Design the pinion that brings a robot's tool-rotation drive to the centre of its wrist, where it turns a matching bevel of 16 straight teeth, module 2, at right angles. It runs inside a hollow shaft of 21 mm bore, on two ball bearings of 15 × 24 × 5 mm. Counted from the crossing of the axes, these stand at 24 to 29 and 122 to 127 mm, with 0.5 mm shims at 23.5 and 127 mm. The hollow shaft's front face is at 19.5 mm. The front bearing goes in with the pinion, and the rear one is slid on from the tail. Drive comes through a loose sleeve with 12 internal spline teeth of module 1, with 20° pressure angle and +0.3 profile shift, and a 10.6 mm bore, which begins at 130.5 mm; the driving shaft's end is at 154 mm. Expect 9.5 N·m at peak, 3,850 rpm and grease, and 400 pieces a year.

The bevel and its long shank are one piece, so no joint between them can add play or run-out. The teeth end at 18.5 mm, 1 mm ahead of the hollow shaft. A 17.5 mm shoulder behind them carries the front shim.

The front seat is a tight 15 mm and the rear one a sliding fit, so the rear bearing can be moved by its shim and circlip to set the preload. Between them the shank is 14.5 mm. The spline's tips are held to 14.6 mm, because the rear bearing must pass over them.

A 10 mm neck gives the hob its run-out and is the weakest section: 16 × 9,500 / (π × 10³) = 48 MPa at peak. The bevel teeth see about 230 MPa in bending, which calls for case-hardened 16MnCr5. The shank is turned on a centre, the bevel is milled, and the journals are ground after hardening.

CAD program (FreeCAD, mm):

```python
"""J6 bevel pinion."""

import math
import FreeCAD as App
import Part
from FreeCAD import Vector

LIGHT_PRESS = 0.011  # added to the front bearing's seat, k6, and taken off the rear one's, g6
LEAD_IN = 0.5


def polar(radius, angle):
    return radius * math.cos(math.radians(angle)), radius * math.sin(math.radians(angle))


SHAFT_SPLINE = (1, 12, 0.3, 0.03)  # module, teeth, shift, backlash
SPLINE_TIP = 14.6
J6_MITRE = (2, 16, 12.5, 0.08)  # module, teeth, front, backlash; front: the flat face, from the cones' apex
J6_BEVEL_PINION_STEPS = [(17.5, 23.5), (15 + LIGHT_PRESS, 29), (14.5, 120), (15 - LIGHT_PRESS, 127.4), (14.3, 128.5), (15 - LIGHT_PRESS, 130), (10, 140), (SPLINE_TIP, 152)]  # diameter, end
J6_BEVEL_SPLINE = (140, 152)


def stepped(start, steps):
    """The outside of a turned profile, with its outer corners chamfered."""
    points = []
    for k, (d, end) in enumerate(steps):
        begin = steps[k - 1][1] if k else start
        for z, way, other in ((begin, 1, k - 1), (end, -1, k + 1)):
            beside = 0 <= other < len(steps)
            drop = (d - steps[other][0]) / 2 if beside else 9 * (way < 0)
            is_groove = beside and other and steps[other][1] - steps[other - 1][1] < 2
            corner = [(d / 2 - LEAD_IN, z), (d / 2, z + way * LEAD_IN)] if drop > 1.6 and not is_groove else [(d / 2, z)]
            points += corner[::way]
    return points


def turned(steps, head):
    """Revolves a stepped piece about z; head is the rim of a bevel gear at its start."""
    outside = [*head, *stepped(head[-1][1], steps)]
    inside = [(0, outside[0][1]), (0, outside[-1][1])]
    points = [Vector(x, 0, z) for x, z in outside + inside[::-1]]
    section = Part.Face(Part.makePolygon(points + points[:1]))
    return section.revolve(Vector(0, 0, 0), Vector(0, 0, 1), 360)


def half_tooth(radius, module, teeth, shift, backlash):
    """Half the angle, in degrees, that a 20 degree involute tooth takes up at a radius."""
    pressure, pitch_radius = math.radians(20), module * teeth / 2
    roll = math.acos(min(1, pitch_radius * math.cos(pressure) / radius))
    thickness = module * (math.pi / 2 + 2 * shift * math.tan(pressure)) - backlash
    return math.degrees(thickness / 2 / pitch_radius + math.tan(pressure) - pressure - math.tan(roll) + roll)


def flank(gear, low, high, count=5):
    """(radius, half angle) up a flank, from low to high modules about the pitch circle, moved out by the profile shift."""
    module, teeth, shift, backlash = gear
    radii = [module * (teeth / 2 + shift + low + (high - low) * k / (count - 1)) for k in range(count)]
    return [(r, half_tooth(r, module, teeth, shift, backlash)) for r in radii]


def spline_edge(points):
    curve = Part.BSplineCurve()
    curve.interpolate(points)
    return curve.toShape()


def cut_gaps(piece, gap, teeth):
    gaps = [gap.rotated(Vector(0, 0, 0), Vector(0, 0, 1), (k + 0.5) * 360 / teeth) for k in range(teeth)]
    return piece.cut(gaps).removeSplitter()


def hobbed(piece, gear, span):
    """Cuts the gaps of a spur gear or spline; a tooth stands on +x."""
    module, teeth = gear[:2]
    start, end = span
    left, right = [[Vector(*polar(r, side * (180 / teeth - half)), start) for r, half in flank(gear, -1.25, 1.05, 7)] for side in (1, -1)]
    outer = Part.makePolygon([left[-1], Vector(left[-1].x + module, 0, start), right[-1]])
    outline = Part.Wire([spline_edge(left), *outer.Edges, spline_edge(right[::-1]), Part.makeLine(right[0], left[0])])
    gap = Part.Face(outline).extrude(Vector(0, 0, end - start))
    return cut_gaps(piece, gap, teeth)


def cone_distance(mitre):
    module, teeth = mitre[:2]
    return module * teeth / math.sqrt(2)


def mitre_rim(mitre):
    """Face cone and back cone of a 45 degree bevel gear whose apex is the origin."""
    module, teeth, front, backlash = mitre
    tip, heel = [((cone_distance(mitre) + h) / math.sqrt(2), (cone_distance(mitre) - h) / math.sqrt(2)) for h in (module, -1.8 * module)]
    return [(tip[0] * front / tip[1], front), tip, heel]


def mitre_flank(mitre, height, side=1):
    """A point of the gap on +x, at the back cone, height modules above the pitch cone. Flanks run straight to the apex."""
    module, teeth, front, backlash = mitre
    radius, teeth = cone_distance(mitre) + height * module, teeth * math.sqrt(2)
    angle = (180 / teeth - half_tooth(radius, module, teeth, 0, backlash)) * math.sqrt(2)
    return Vector(*polar(radius / math.sqrt(2), side * angle), (2 * cone_distance(mitre) - radius) / math.sqrt(2))


def mitre_teeth(piece, mitre):
    """Cuts the gaps of a bevel gear; a tooth stands on +x."""
    pitch_line, sections = Vector(1, 0, 1).normalize(), []
    for distance in (0.55 * cone_distance(mitre), 1.1 * cone_distance(mitre)):
        rays = [[mitre_flank(mitre, -1.25 + 0.4 * k, side) for k in range(7)] for side in (1, -1)]
        left, right = [[ray * (distance / ray.dot(pitch_line)) for ray in side] for side in rays]
        sections.append(Part.Wire([spline_edge(left), Part.makeLine(left[-1], right[-1]), spline_edge(right[::-1]), Part.makeLine(right[0], left[0])]))
    gap = Part.makeLoft(sections, True, True)
    return cut_gaps(piece, gap, mitre[1])


pinion = turned(J6_BEVEL_PINION_STEPS, mitre_rim(J6_MITRE))
pinion = mitre_teeth(pinion, J6_MITRE)
pinion = hobbed(pinion, SHAFT_SPLINE, J6_BEVEL_SPLINE)

result = pinion
Part.show(result)
```
